- Side plate of the cradle that holds a camera in a gimbal; one stands at each end of the camera's tray.
- Datum: the tilt axis, x to the rear, y up, in mm.
- The tray is 6 thick, with its top at y -38. Two M3 screws enter its end at (13, -41) and (31, -41).
- The cradle hangs from the tilt joint at two points: an M3 screw at (9.6, -29.5), and one at (7, -7.5) into a 28 mm disc on the axis.
- The camera's safety lanyard needs two places to tie on, behind the axis and above the tray.
- Camera of 1.5 kg, landing at 3 g: 22 N on each side.
- The cradle should be light, as the tilt drive swings it. 100 a year.

All the connections lie in one plane, so a flat plate is enough: 2.5 mm 6061, cut by laser and tumbled. The same piece serves both sides.

The load is small. The balanced camera's weight acts near the tilt axis, about 10 mm ahead of the lower support. So 22 N gives 0.22 N m, which the two supports, 22 mm apart in height, hold with about 10 N each. That leaves metal to remove: four slanting slots, 6.5 mm wide, pierce the plate behind the supports.

The lower edge runs at y -46, which keeps 3.3 mm of metal under the tray's screw holes. At the top the outline rises into two rounded lugs with 6 mm eyes, at (64, -2) and (36, 1), for the lanyard. The front runs out in a rounded toe. Cutting such an outline costs the laser little more than a plain one.

CAD program (OpenSCAD, mm):

```openscad
// Cheek. The tray's pierced side, with two eyes for the camera's lanyard.

$fn = 96;

M3_CLEAR = 3.4;
UPRIGHT_BOLT = -31;
UPRIGHT_LEAN = 18;
CHEEK_T = 2.5;
BRACE_BOLT = [7, -7.5];
CHEEK_EYES = [[64, -2], [36, 1]];
TRAY_Z = -38;
TRAY_T = 6;
TRAY_Y = 22;
TRAY_BOLTS = 18;
eps = 0.01;

function polar(radius, angle) = radius * [cos(angle), sin(angle)];

CHEEK_BOLT = polar(UPRIGHT_BOLT, 90 + UPRIGHT_LEAN);
TRAY_HOLES = [for (side = [-1, 1]) TRAY_Y + side * TRAY_BOLTS / 2];

low = TRAY_Z - TRAY_T - 2;
corners = [[72, 8, 7], [58, 6, 7], [53, -6, 3], [46, -6, 3], [42, 10, 7], [29, 8, 7], [22, -7, 5], [8, -1, 4], [1, -7, 5], [2, -19, 7], [-10, -20, 6], [-16, -13, 4],
           [-26, -24, 12], [-14, low, 5], [40, low, 10], [70, -16, 15]];  // each with its radius
slots = [[55, -17, 17, 50], [42, -21, 22, 60], [30, -22, 22, 75], [18, -20, 15, 80]];  // x, y, length, angle

function xy(corner) = [corner[0], corner[1]];
function unit(v) = v / norm(v);

// The arc that rounds corner p, between its neighbours a and b
function corner_arc(a, p, b, radius) =
    let (
        u = unit(a - p),
        v = unit(b - p),
        half = acos(u * v) / 2,
        centre = p + unit(u + v) * radius / sin(half),
        first = p + u * radius / tan(half) - centre,
        start = atan2(first[1], first[0]),
        sweep = sign(cross(v, u)) * (180 - 2 * half),
        steps = ceil($fn * abs(sweep) / 360)
    )
    [for (i = [0 : steps]) centre + polar(radius, start + sweep * i / steps)];

module rounded_polygon(corners) {
    n = len(corners);
    polygon([
        for (i = [0 : n - 1])
            for (point = corner_arc(xy(corners[(i + n - 1) % n]), xy(corners[i]),
                                    xy(corners[(i + 1) % n]), corners[i][2]))
                point
    ]);
}

module slot(length, width) {
    hull()
        for (side = [-1, 1])
            translate([side * (length - width) / 2, 0])
                circle(d = width);
}

module outline() {
    difference() {
        rounded_polygon(corners);
        for (eye = CHEEK_EYES)
            translate(eye)
                circle(3);
        for (s = slots)
            translate([s[0], s[1]])
                rotate(s[3])
                    slot(s[2], 6.5);
        for (bolt = concat([CHEEK_BOLT, BRACE_BOLT], [for (y = TRAY_HOLES) [y, TRAY_Z - TRAY_T / 2]]))
            translate(bolt)
                circle(d = M3_CLEAR);
    }
}

linear_extrude(CHEEK_T)
    outline();
```
